A motor shaft needs a carrier for its encoder magnet, 2,000 a year. Zero is the rear face of the last shaft bearing (inner ring 8.8 mm outside), and the 7.008 mm hollow shaft, bored 5.3 mm, ends at 3.2.

The magnet is a weak 14-pole ring, 24.4 × 21.4 × 1 mm. Its front face goes at 2.7, so that a sensor chip at radius 12.4, starting at 4.5, reads its outer edge. A second encoder sits on the axis just behind, with an 8 mm magnet from 6.8 on and a chip at radius 5.8. The two must disturb each other as little as possible.

Around the carrier, the end shield has an 11 mm bore from 0.6 to 1.7 and then a 25.2 mm room. The rear bearing's outer ring slides in the shield against a wave spring, 11 mm inside, that lies from 0 to 0.6. The front bearing's outer ring is bonded into the housing and alone holds the shaft endways. The rear bearing's inner ring should be locked on the shaft by this piece. It turns at 5,400 rpm, and service must be able to pull it off again.

Two encoders this close need a screen between them, so the carrier itself is magnetic steel. The load in service is next to nothing, which leaves 11SMnPb30 for its easy turning; it is blackened against rust.

A nose of 8.8 mm passes the end shield's bore and presses on the bearing's inner ring alone. The bore is reamed to 6.98, 0.028 under the shaft, and that grip locks the ring. It is a hard fit: about 100 MPa between the two and, by the elastic sum, 450 MPa round the nose's 0.9 mm wall, where cold-drawn 11SMnPb30 yields near 375. The nose stretches for good by a few thousandths of a millimetre the first time, and still grips.

Behind the nose a 24.4 mm rim carries the magnet at 2.7, with 0.4 mm of room round it. A 21.36 mm collar centres the magnet and rises to 4.0, which is 0.3 past the magnet's rear face and 0.5 short of the chip. This steel wall stands between the magnet and the second encoder. Inside it the end is dished to 18.8 mm, level with the shaft's end.

Three M2 threads on 14 mm go through the floor. Screws turned down on the end shield would jack the hub off, but the front bearing would take that pull: about 700 N (100 MPa on 57 mm², friction 0.12), where a ball bearing of this size is rated for some 280 N at rest. So the threads hold a puller's bridge instead, with the screws kept short of the end shield, 0.4 mm under the floor. The puller's centre screw pushes on the shaft's end through a 6.5 mm plug, which follows through the bore, and no bearing feels it. Pressing the hub on takes the same force, so the shaft's front end must then stand on a support.

The part in FreeCAD (millimetres):

```python
"""Encoder hub. Carries the rotor's magnet ring, screens the two encoders from each other and locks the rear bearing's inner ring.
Its three tapped holes hold a puller that pushes on the shaft's end.
Stations (names in _Z) count from the actuator's mounting face; the solid's zero is the rear bearing's rear face, at station 43.2, and +z runs to the rear."""

import math
import FreeCAD as App
import Part
from FreeCAD import Vector

SLIP = 0.04  # play of a pilot, off the shaft
PRESS = 0.02  # interference of a press fit, and play of a close or bonded one
EDGE, LEAD = 0.2, 0.3  # broken edge, lead-in chamfer
BALL_ID = 7
BALL_W = 4
BALL_SHOULDER_D = 8.8
REAR_BALL_Z = 39.2
WAVE_Z = REAR_BALL_Z + BALL_W
SMALL_M = 2
TARGET_HUB_Z, TARGET_Z, SHAFT_END_Z, SCREEN_Z, SCREEN_ID = 45.3, 45.9, 46.4, 47.2, 18.8
TARGET_ID = 21.4
TARGET_OD = 24.4
PULLER_PCD = 14


def polar(r, angle):
    return r * math.cos(math.radians(angle)), r * math.sin(math.radians(angle))


def circle_of(pcd, count, angle=0):
    return [polar(pcd / 2, angle + k * 360 / count) for k in range(count)]


def contour(origin, *steps):
    """A turned contour as (radius, z) from the piece's front face, the station origin.
    A step is (diameter, from station, to station, chamfer at its front, chamfer at its rear); a bore's chamfers are negative."""
    points = []
    for d, start, end, front, rear in steps:
        a, b = start - origin, end - origin
        points += [(d / 2 - front, a), (d / 2, a + abs(front))] if front else [(d / 2, a)]
        points += [(d / 2, b - abs(rear)), (d / 2 - rear, b)] if rear else [(d / 2, b)]
    return [(round(r, 4), round(z, 4)) for r, z in points]


def section(outside, inside=None):
    """The half section between two contours, ready to revolve."""
    inside = inside or [(0, outside[0][1]), (0, outside[-1][1])]
    points = [Vector(r, 0, z) for r, z in outside + inside[::-1]]
    return Part.Face(Part.makePolygon(points + points[:1]))


def through_hole(d, depth, mouth=0.1):
    """A through hole along +z with a lead-in at z = 0."""
    return section(contour(0, (d, 0, depth, -mouth, 0))).revolve(Vector(0, 0, 0), Vector(0, 0, 1), 360)


def from_rear(z, places):
    return [App.Placement(Vector(x, y, z), App.Rotation(Vector(1, 0, 0), 180)) for x, y in places]


PULLER_AT = circle_of(PULLER_PCD, 3)
TARGET_BORE_D = BALL_ID - PRESS
TARGET_HUB_OUT = contour(WAVE_Z, (BALL_SHOULDER_D, WAVE_Z, TARGET_HUB_Z, 0.1, 0), (TARGET_OD, TARGET_HUB_Z, TARGET_Z, 0.1, 0), (TARGET_ID - SLIP, TARGET_Z, SCREEN_Z, 0, EDGE))
TARGET_HUB_IN = contour(WAVE_Z, (TARGET_BORE_D, WAVE_Z, SHAFT_END_Z, -LEAD, 0), (SCREEN_ID, SHAFT_END_Z, SCREEN_Z, 0, -0.1))

hub = section(TARGET_HUB_OUT, TARGET_HUB_IN).revolve(Vector(0, 0, 0), Vector(0, 0, 1), 360)
hole = through_hole(SMALL_M, SHAFT_END_Z - TARGET_HUB_Z)
for place in from_rear(SHAFT_END_Z - WAVE_Z, PULLER_AT):
    hub = hub.cut(hole.transformed(place.toMatrix()))

result = hub
Part.show(result)
```
